Bare optical fibres, 0.25 mm thick, run close past a small splice holder on the floor of a tray. This part joins the holder to the floor.

- Above: the holder's flat underside, 25.4 x 26 mm with square corners, in soft TPU, primed.
- Below: a flat floor of anodised aluminium, wiped clean. Nothing may come through it, as trays stack.
- A fingertip presses on the holder with up to 10 N; taking out a splice pulls up with about 2 N.
- No fibre may get between holder and floor, or touch anything sticky.
- The holder is placed by a jig and must stay where it is put, from -40 to +65 °C and in condensation.
- 60,000 a year, fitted by hand.

Nothing may pass through the floor, so I use adhesive over the whole face: double-sided tape, polyester film with acrylic on both sides. Liquid glue could squeeze out to where the fibres run and would need time to set.

The thickness follows from the fibre. At 0.2 mm the gap under the holder is smaller than a 0.25 mm fibre, so none can slip in. Foam tape would be thicker and let the holder rock.

The pad is 24.8 x 25.4 mm, set in 0.3 mm from every edge of the holder, so that no adhesive shows. That still leaves about 630 mm², and a 2 N pull spread over it would be only 0.003 MPa. But the holder is soft and a splice comes out one end first, so the pull peels at an edge. If 5 mm of edge takes it all, about the width of the fingers that grip one splice, that is 0.4 N/mm. Tape of this kind peels from clean metal at roughly 1 N/mm, so it holds at room temperature, but only about 2.5 times over; the primed TPU and the heat can lower that, and the test must pull at an edge. Corners are rounded by 1 mm. It is kiss cut on a steel-rule die and peeled from its liner at the bench. Hold in heat and damp is still to be tested.

The part in CadQuery (millimetres):

```python
"""Holder pad."""

import cadquery as cq

HOLDER_LENGTH = 25.4
HOLDER_WIDTH = 26
TAPE, TAPE_INSET, TAPE_CORNER = 0.2, 0.3, 1
HOLDER_PAD = (HOLDER_LENGTH - 2 * TAPE_INSET, HOLDER_WIDTH - 2 * TAPE_INSET, TAPE_CORNER)


def tape(length, width, corner):
    return (
        cq.Workplane("XY")
        .rect(length, width)
        .extrude(TAPE)
        .edges("|Z")
        .fillet(corner)
    )


result = tape(*HOLDER_PAD)
```
